Between a contactor and a fuse in a drone's battery circuit, a conductor has to join two M6 terminals. Take the contactor's screw as datum, with x toward the fuse. The fuse's screw is at x 35.5, and both terminal faces are level.

The contactor's housing rises at x −12 and the fuse's at x 49. Each screw clamps with a spring washer 11.8 mm across.

Current is 113 A for the length of a flight, with bursts of 310 A. The space is closed and warm, and damp air gets in. We need 360 pieces a year.

A short, level joint at 113 A wants a plain bar rather than a cable with two lugs. Copper sheet of 3 mm, laser-cut, needs no tool.

The bar is 20 mm wide with round ends about each screw. They stop 2 mm from the contactor's housing and 3.5 mm from the fuse's, and cover the spring washers fully.

The narrowest copper is beside the 6.6 mm holes: 13.4 × 3 = 40 mm². It carries 2.8 A/mm² in steady flight and 7.7 A/mm² in a burst. Over its length the bar has about 10 µΩ, so it makes only 0.13 W. The holes' 0.6 mm of play takes up the scatter between the two units. Tin keeps the contact faces from tarnishing in damp air.

The model, in CadQuery:

```python
"""Fuse link."""

import cadquery as cq

CLEAR = {3: 3.4, 4: 4.5, 5: 5.5, 6: 6.6, 8: 9, 10: 11}
POLE_Y = 18
FUSE_AT = (300, POLE_Y)
FUSE_POLES = 25.5
CONTACTOR_X = 214
CONTACTOR_POLE = 25
BUS_W = 20
BUS_T = 3

LINK_ENDS = [(CONTACTOR_X + CONTACTOR_POLE, FUSE_AT[1]), (FUSE_AT[0] - FUSE_POLES, FUSE_AT[1])]
LINK_L = LINK_ENDS[1][0] - LINK_ENDS[0][0]

result = (
    cq.Workplane("XY")
    .center(LINK_L / 2, 0)
    .slot2D(LINK_L + BUS_W, BUS_W)
    .extrude(BUS_T)
    .pushPoints([(-LINK_L / 2, 0), (LINK_L / 2, 0)])
    .circle(CLEAR[6] / 2)
    .cutThruAll()
)
```
